A 10 mm air cylinder needs a cushion at each end of its stroke, and one design has to serve both places. Two go into each cylinder: 20,000 a year.
- Front place: on a 3.95 mm rod, against a flange 8.5 mm across. It strikes the flat face of a bush, 8 mm across, when the flange is 2.0 mm from it. From that face the bore widens from 8 mm to 9.7 within 0.3 mm, and is the full 10 from 0.9 mm on.
- Rear place: on a cover's spigot 3.8 mm across, which ends in a 4.5 mm barb from 0.9 to 1.4 mm ahead of the cover's face. A flat piston hub, 7.5 mm across, strikes it 2.0 mm ahead of that face.
- It must stay in place without glue.
- Energy is 0.025 J per stroke, with 55 N of air force behind it. Aim at a peak of no more than 200 N.
- Greased air, up to 0.7 MPa.

Cushioning and a glueless fit both need stretch, so this is a ring moulded in TPU, 2.0 thick as both places ask.

One stepped hole suits both ends. A lip 0.7 thick with a 3.7 hole grips the 3.95 rod. On the cover it drops into the 0.9 space behind the barb. The rest of the hole is 4.8 wide and clears the 4.5 barb. A chamfer on the lip's side helps it over.

The outside is 7.5, inside the 8 mm bush face, and leaves 1.25 a side in the full bore for bulging. At the front it is 1.1 where the bore is 9.7, and about 0.6 at the rounded rim beside the bush. Both rims are rounded by 0.4. The striking face is then a ring from 4.8 to 6.7, and 200 N on its 17 mm² is 12 MPa. That load needs a life test.

At the rear the hub meets the metal spigot after 0.6 of give, so the TPU's hardness must be chosen to stop short of that. The mould parts at the step in the hole, clear of both end faces.

CAD program (CadQuery, mm):

```python
"""Bumper. Z = 0 is the striking face; the lip's end, at z = 2, lies against the flange or the cover's face."""

import cadquery as cq

LEAD_IN = 0.3  # chamfer at the mouth of the lip's hole: it leads the ring over rod and barb
BUMPER_D, BUMPER_HOLE, BUMPER_T, BUMPER_R = 7.5, 3.7, 2, 0.4
BUMPER_RECESS_D, BUMPER_LIP = 4.8, 0.7  # the lip grips the rod, or catches behind the cover's barb

bumper = (
    cq.Workplane("XY")
    .circle(BUMPER_D / 2)
    .extrude(BUMPER_T)
    .edges("%CIRCLE")
    .fillet(BUMPER_R)
    .faces(">Z")
    .workplane()
    .hole(BUMPER_HOLE)
    .faces("<Z")
    .workplane()
    .hole(BUMPER_RECESS_D, BUMPER_T - BUMPER_LIP)
    .faces(">Z")
    .edges(cq.selectors.RadiusNthSelector(0))
    .chamfer(LEAD_IN)
)

result = bumper
```
